A cast connector base sits on the side of a servo motor, and the joint under it must keep out water jets (IP65). Design the seal.

Take the base's centre as zero, x along the motor. The base's underside is a 43 mm square with 4 mm corners, crossed by a foot 26 mm along x and 60 mm along y. A window of 36 x 20 mm in its middle, long side along x, must stay open. Four M3 screws stand at x ±8 and y ±26 mm. Round each, a bare boss 6 mm across and 0.8 mm high touches the motor's body, for earthing.

The body's flat reaches past the base, but 3 mm grooves cross it along x at y ±14 and ±20 mm. The underside has blind 6 mm holes at x and y ±14.7 mm. Up to 95 °C, some oil mist, 20,000 a year.

The bosses fix the gap at 0.8 mm. A 1 mm sheet is therefore squeezed by 20 %, whatever the screws' torque, and is soft enough to follow a cast face. NBR stands the oil mist and 95 °C. A steel-rule die cuts it flat from sheet in one stroke.

Its outline follows the base, with one change: the foot is 62 mm long, not 60. The holes round the bosses are 6.4 mm, and at 60 mm only 0.8 mm of rubber would be left outside them, which tears in handling. At 62 mm it is 1.8 mm, the same as at the sides.

The window matches the base's. At its ends the seal is 3.5 mm wide. Beside it the first groove leaves 2.5 mm, and the blind holes 1.7 mm: the weak spot. The screws lie outside the sealed window, so water that creeps along a thread doesn't get in.

The model, in build123d:

```python
"""Base gasket."""

from build123d import *

PAD_FOOT_L = 27
GASKET_T = 1
LAND_HOLE_D = 6.4
BASE_FOOT_L = PAD_FOOT_L - 1
BASE_FOOT_W = 60
BASE_WINDOW = (36, 20)
BASE_WINDOW_R = 3
BASE_SCREWS = (16, 52)


def corners(length, width):
    return [(i * length / 2, j * width / 2) for i, j in ((1, 1), (-1, 1), (-1, -1), (1, -1))]


BASE_L = 43

with BuildPart() as gasket:
    with BuildSketch():
        RectangleRounded(BASE_L, BASE_L, 4)
        RectangleRounded(BASE_FOOT_L, BASE_FOOT_W + 2, 4)
        RectangleRounded(*BASE_WINDOW, BASE_WINDOW_R, mode=Mode.SUBTRACT)
        with Locations(corners(*BASE_SCREWS)):
            Circle(LAND_HOLE_D / 2, mode=Mode.SUBTRACT)
    extrude(amount=GASKET_T)

result = gasket.part
```
